- 1,500 a year: the floor plate inside a mains-powered bench instrument. It ties two side walls together and carries the power supply.
- Datum: x from centre, y forward from the unit's rear, z 0 on the side walls' flanges.
- Side walls: flanges under the plate from x ±72 to ±98.8, y 32 to 208, inner bend radius 1.2; 4.8 mm holes at x ±80, y 45 and 195; a 12 mm hole for the hose at x 86, y 181.
- Plastic base: floor at z −4. M4 screws come up through those four holes and at x ±80, y 360.
- Base's air slots: 24, each 80 x 4.5 mm, at x ±45, y 245 to 344, pitch 9.
- Supply: 1.35 kg, M4 threads in 8 mm feet at x −65 and −9, y 60 and 175.
- Two separate M4 earth points: x 82, y 118 and 150.
- Mains wires, running along y, are tied down at x 58, y 92.
- A 9 mm hose passes at x 86, y 181.

This plate ties the side walls, holds a 1.35 kg supply and is an earthing point, so it is metal: 2 mm galvanised steel. At 1,500 a year a turret punch makes it with standard tools and no die of its own. It stays flat, because the side walls already have the folds.

It is 194 mm wide. Its edges stop at x ±97, just before the flanges' bend radius starts at 97.6, so it lies flat on them. It runs forward to y 372 to take the front pair of screws.

2 mm of sheet gives M4 under three turns of thread, so the six base screws get 5.4 mm holes for clinch nuts. The air slots repeat the base's pattern, since the 4 mm gap between the two floors would choke air that had to move sideways. The webs between slots are 4.5 mm, over twice the sheet.

A 4 mm wide strip is lanced up by 4 mm, which leaves 2 mm under it for the cable tie. The hose hole is 12 mm, clear of the hose by 1.5 all round.

The model, in CadQuery:

```python
"""Chassis. Here the side walls' flanges, and so the plate's underside, lie at z = 21, not at z = 0."""

import cadquery as cq

INTAKE, INTAKES = (80, 4.5), [(x, 245 + 9 * k) for x in (-45, 45) for k in range(12)]  # floor slots
CHASSIS_HALF = 100
CHASSIS_Y = (32, 208)
CHASSIS_Z = 21
PAN_HALF, PAN_Y, PAN_T = CHASSIS_HALF - 3, (CHASSIS_Y[0], 372), 2
PAN_TOP = CHASSIS_Z + PAN_T
SIDE_SCREWS, NOSE_SCREWS = ([(x, y) for x in (-80, 80) for y in rows] for rows in ((45, 195), (360,)))
CHASSIS_SCREWS = SIDE_SCREWS + NOSE_SCREWS
SUPPLY_SCREWS = [(x, y) for x in (-65, -9) for y in (60, 175)]
STUDS = [(82, 118), (82, 150)]
BRIDGE_AT, BRIDGE = (58, 92), (26, 4, 4)  # for the tie of the mains wires
CLINCH = {3: 4.2, 4: 5.4}  # holes for clinch nuts
BLOCK_Y = 135
DRAIN_AT = (86, BLOCK_Y + 46)
HOSE_HOLE = 12

(x, y), (long, wide, high) = BRIDGE_AT, BRIDGE

chassis = (
    cq.Workplane("XY", origin=(0, 0, PAN_TOP))
    .moveTo(0, sum(PAN_Y) / 2)
    .rect(2 * PAN_HALF, PAN_Y[1] - PAN_Y[0])
    .extrude(-PAN_T)
    .pushPoints(CHASSIS_SCREWS).hole(CLINCH[4])
    .pushPoints(SUPPLY_SCREWS).hole(4.8)
    .pushPoints(STUDS).hole(4)
    .pushPoints([DRAIN_AT]).hole(HOSE_HOLE)
    .pushPoints(INTAKES).slot2D(*INTAKE).cutBlind(-PAN_T)
    .pushPoints([BRIDGE_AT]).rect(wide, long).cutBlind(-PAN_T)
)

arch = [(y + long / 2, 0), (y + long / 2 - high, high), (y - long / 2 + high, high), (y - long / 2, 0)]
bridge = (
    cq.Workplane("YZ", origin=(x - wide / 2, 0, 0))
    .polyline([(u, PAN_TOP + v) for u, v in arch] + [(u, CHASSIS_Z + v) for u, v in reversed(arch)])
    .close()
    .extrude(wide)
)

result = chassis.union(bridge)
```
